A long drive tube leaves a robot's elbow through the root of the forearm. A ball bearing and a lip seal sit there, and the tube's own surface is too soft and too rough for them. Design the ring that goes between.

- Datum: the rear face of the bearing, with lengths counted forward.
- The tube has a turned seat of 51.95 mm, which ends at a shoulder at -4 mm. The ring comes on from the front and must hold without a key.
- Bearing: 60 x 78 x 10 mm, from 0 to 10. It is pressed on afterwards, also from the front.
- Lip seal: 58 x 75 x 8 mm, from 14 to 22. It arrives last, fixed in the forearm, and can't be seen as it goes on.
- Up to 2,430 rpm, in grease.
- 300 a year.

At 2,430 rpm the seal's lip rubs at 7.4 m/s, which would soon groove soft steel. The sleeve is therefore turned from 16MnCr5 tube and case-hardened. Bore, journal and seal track are ground in one clamping, so they run true to each other.

The diameters fall toward the front, in the order of assembly. A 63 mm collar, 4 mm long, rests on the tube's shoulder and stops the bearing. The 60 mm journal follows, then the 58 mm track from 10 to 25 mm. The bearing passes over the track without touching it. At the front a cone drops to 54 mm over 7 mm, to open the lip, since nobody can guide it. Seal handbooks ask for a lead-in from 54 mm or less on a 58 mm shaft: a cone that stopped at 56 mm would be 2 mm too large at its front, and a lip that arrives a little off centre could catch on its edge. The cone leans 16 degrees a side and leaves 1 mm of wall at the tip, and its front edge is rounded by 0.3 mm.

The bore is 52 mm. With 0.05 mm of play the sleeve slides to its place by hand, and retaining compound holds it over the full 36 mm. A press fit could stretch the wall, only 3 mm under the track.

The model, in build123d:

```python
"""Seal sleeve."""

import math
from build123d import *

BEARINGS = {6000: (10, 26, 8), 6901: (12, 24, 6), 6902: (15, 28, 7), 6903: (17, 30, 7), 6203: (17, 40, 12), 6804: (20, 32, 7), 6205: (25, 52, 15),
            16006: (30, 55, 9), 6908: (40, 62, 12), 6909: (45, 68, 12), 6009: (45, 75, 16), 6910: (50, 72, 12), 6812: (60, 78, 10),
            6815: (75, 95, 10), 6838: (190, 240, 24)}  # all of clearance C3
JOURNAL = {number: bore + 0.01 for number, (bore, _, _) in BEARINGS.items()}  # k5
SHAFT_SEAL = (58, 75, 8)
STEP = 0.5  # lead-in of turned pieces
SEAL_SLEEVE = (-4, [(63, 0), (JOURNAL[6812], 10), (SHAFT_SEAL[0], 25), (SHAFT_SEAL[0], 54, 32)], [(52, 32)])
TIP_ROUND = 0.3  # of the cone's front edge, which the seal's lip meets first


def shape(corners):
    """A face through corners (x, y) or (x, y, radius)."""
    points, edges, ends = [Vector(*c[:2]) for c in corners], [], []
    for k, corner in enumerate(corners):
        before, after = (points[k - 1] - points[k]).normalized(), (points[(k + 1) % len(points)] - points[k]).normalized()
        back = corner[2] / math.tan(math.radians(before.get_angle(after)) / 2) if corner[2:] else 0
        ends.append((points[k] + before * back, points[k] + after * back))
        if back:
            edges.append(Edge.make_tangent_arc(ends[k][0], -before, ends[k][1]))
    edges += [Edge.make_line(a[1], b[0]) for a, b in zip(ends, ends[1:] + ends[:1]) if (a[1] - b[0]).length > 1e-6]
    face = Face(Wire(edges))
    return face if face.normal_at().Z > 0 else -face


def section(corners):
    """A half section (radius, z) to revolve about Z."""
    return shape(corners).moved(Plane.XZ.location)


def steps(start, runs):
    """(radius, z) along runs (diameter, end) and cones (diameter, diameter, end)."""
    points = []
    for run in runs:
        points += [p for p in ((run[0] / 2, start), (run[-2] / 2, run[-1])) if p not in points[-1:]]
        start = run[-1]
    return points


def turned_corners(start, outside, inside, lead=STEP):
    """The half section of a turned piece, anticlockwise, with a lead-in on each square edge."""
    inner, end = steps(start, inside), outside[-1][-1]
    if not inner or inner[-1][1] < end:
        inner += [(0, inner[-1][1] if inner else start), (0, end)]
    points, corners = [Vector(*p) for p in steps(start, outside) + inner[::-1]], []
    for before, point, after in zip(points[-1:] + points, points, points[1:] + points[:1]):
        a, b = before - point, after - point
        size = min(lead, a.length / 3, b.length / 3) if point.X and abs(a.dot(b)) < 1e-6 and a.cross(b).Z < 0 else 0
        corners += [point + a.normalized() * size, point + b.normalized() * size] if size else [point]
    return [(p.X, p.Y) for p in corners]


def turned(*sizes):
    return section(turned_corners(*sizes))


def round_piece(*sizes):
    with BuildPart() as piece:
        revolve(turned(*sizes))
    return piece.part


def make_seal_sleeve():
    with BuildPart() as sleeve:
        add(round_piece(*SEAL_SLEEVE))
        fillet(sleeve.edges().group_by(Axis.Z)[-1].sort_by(SortBy.LENGTH)[-1], TIP_ROUND)
    return sleeve.part


result = make_seal_sleeve()
```
